The lowest module of a home battery tower plugs into a socket in the base. That socket hangs under a 1.5 mm steel deck, and this plate, welded to the deck's underside, has to hold it. Positions count from the socket's middle.

- The socket's tower, 26 x 120 mm, rises through the plate. Four countersunk 3.9 mm tapping screws with 7.5 mm heads come from above at (±13, ±70) and must sit flush. The same socket and screws also serve in module walls 3 mm thick. The deck has the same window as the plate, and 8 mm holes over the screw heads. The socket's flange, 44 x 158 mm, lies under the plate, with a foam gasket that seals round the window and the screws.
- A cover of 92 x 206 mm, centred at (12, 0), closes the live space below with a foam gasket. It hangs on two M4 studs at (12, ±94).
- An earth strap needs an M5 stud at (36, 0).
- The welded foot of a locating tongue lies beyond x = -35.5, at the same level.

No tower weight passes through the plate. Rain may reach the deck, and must not get into the live space. Yearly need: 50,000.

The screw heads set the thickness. A 7.5 mm head over a 4.3 mm hole needs a countersink (7.5 - 4.3) / 2 = 1.6 mm deep, more than the whole deck. A 3 mm plate takes it and keeps 1.4 mm of straight hole. It also equals the module wall, so the same socket and screws fit here.

DC01 steel welds readily to the deck. A progressive die pierces, countersinks and cuts off the plate, and it is powder coated with the welded base. The studs' threads and a 24 mm circle round the M5 stud, on the underside, are masked, so that the earth strap's whole lap, 12 x 17 mm, bears on bare metal.

- **Outline:** 94 x 208 mm, centred at x = 12, stands 1 mm past the cover all round. Its left edge at x = -35 clears the tongue's foot by 0.5 mm. A watertight laser seam all round, made through the deck 3 mm inside the edge, joins the two; a bead on the edge itself would foul the foot.
- **Window:** 29 x 123 mm, 1.5 mm clear of the tower.
- **Stud holes:** two of 4 mm and one of 5 mm take pressed-in studs. The 5 mm hole lies over the live space, and its stud closes it.

The model, in build123d:

```python
"""Socket plate. A doubler under the deck, thick enough for the socket's countersunk screws."""

from build123d import *

SIDES = (-1, 1)
DOWN = (0, 0, -1)
RIGHT = (1, 0, 0)
WIDTH = 585
WALL = 3
TOWER_W = 26
TOWER_L = 120
TOWER_R = 6
FLANGE_HOLE = 4.3
FLANGE_SINK = 7.5
WINDOW_PLAY = 1.5
EARTH_Y = 0
FLANGE_SCREWS = [(x * 13, y * 70) for x in SIDES for y in SIDES]
SOCKET_PLATE_T = WALL
CUP_W = 78
CUP_L = 168
CUP_X = 12
CUP_STUDS = [(0, y * 94) for y in SIDES]
STRAP_L = 36  # from the earth socket to the base's stud


def under(z):
    """The plane at height z that looks down; x is kept, y is turned round."""
    return Plane((0, 0, z), x_dir=RIGHT, z_dir=DOWN)


def rounds(d, *spots):
    with BuildSketch(mode=Mode.PRIVATE) as sketch:
        with Locations(*spots or [(0, 0)]):
            Circle(d / 2)
    return sketch.sketch


def pads(w, h, r, *spots):
    with BuildSketch(mode=Mode.PRIVATE) as sketch:
        with Locations(*spots or [(0, 0)]):
            RectangleRounded(w, h, r) if r else Rectangle(w, h)
    return sketch.sketch


def outline(*corners):
    """A polygon through (x, y), or (x, y, radius) where the corner is round."""
    if sum(a[0] * b[1] - b[0] * a[1] for a, b in zip(corners, (*corners[1:], corners[0]))) < 0:
        corners = corners[::-1]
    with BuildSketch(mode=Mode.PRIVATE) as sketch:
        Polygon(*[corner[:2] for corner in corners], align=None)
        for x, y, radius in (corner for corner in corners if len(corner) == 3):
            fillet(sketch.vertices().sort_by_distance((x, y, 0))[0], radius)
    return sketch.sketch


def boss(plane, sketch, height, draft=0, tip=0, mode=Mode.ADD):
    """Extrudes the sketch from the plane, narrowing by the draft angle, with a radius round its tip."""
    with BuildPart(mode=Mode.PRIVATE) as feature:
        extrude(sketch, amount=height, taper=draft)
        if tip:
            fillet(feature.edges().group_by(Axis.Z, tol_digits=3)[-1], tip)
    add(plane.location * feature.part, mode=mode)


def pocket(plane, sketch, depth, draft=0, tip=0):
    boss(plane, sketch, depth, draft, tip, Mode.SUBTRACT)


def across(plane, sketch, width, mode=Mode.ADD):
    """Extrudes the sketch evenly to both sides of the plane."""
    boss(plane.offset(-width / 2), sketch, width, mode=mode)


def pierce(plane, sketch):
    across(plane, sketch, 2 * WIDTH, Mode.SUBTRACT)


def turned(*profile, spots=((0, 0),), mode=Mode.ADD):
    """Revolves a profile of (diameter, z), or (diameter, z, radius), about an upright axis at each spot."""
    with BuildPart(mode=Mode.PRIVATE) as feature:
        revolve(Plane.XZ * outline(*[(d / 2, *rest) for d, *rest in profile]), Axis.Z)
    add([Pos(*spot) * feature.part for spot in spots], mode=mode)


def countersink(plane, d, head, depth, *spots):
    """Holes with a 90 degree countersink, into the face that the plane lies on."""
    with BuildPart(mode=Mode.PRIVATE) as tool:
        turned((0, 0), (head, 0), (d, (d - head) / 2), (d, -depth), (0, -depth), spots=spots)
    add(plane.location * tool.part, mode=Mode.SUBTRACT)


def connector_window(margin=WINDOW_PLAY):
    return pads(TOWER_W + 2 * margin, TOWER_L + 2 * margin, TOWER_R + margin)


def connector_seat(face, thickness):
    pocket(face.offset(-thickness), connector_window(), thickness)
    countersink(face, FLANGE_HOLE, FLANGE_SINK, thickness, *FLANGE_SCREWS)


def about(middle, spots):
    return [(middle[0] + x, middle[1] + y) for x, y in spots]


with BuildPart() as plate:
    boss(under(0), pads(CUP_W + 16, CUP_L + 40, 6, (CUP_X, 0)), SOCKET_PLATE_T)
    connector_seat(Plane.XY, SOCKET_PLATE_T)
    pierce(Plane.XY, rounds(4, *about((CUP_X, 0), CUP_STUDS)) + rounds(5, (STRAP_L, EARTH_Y)))

result = plate.part
```
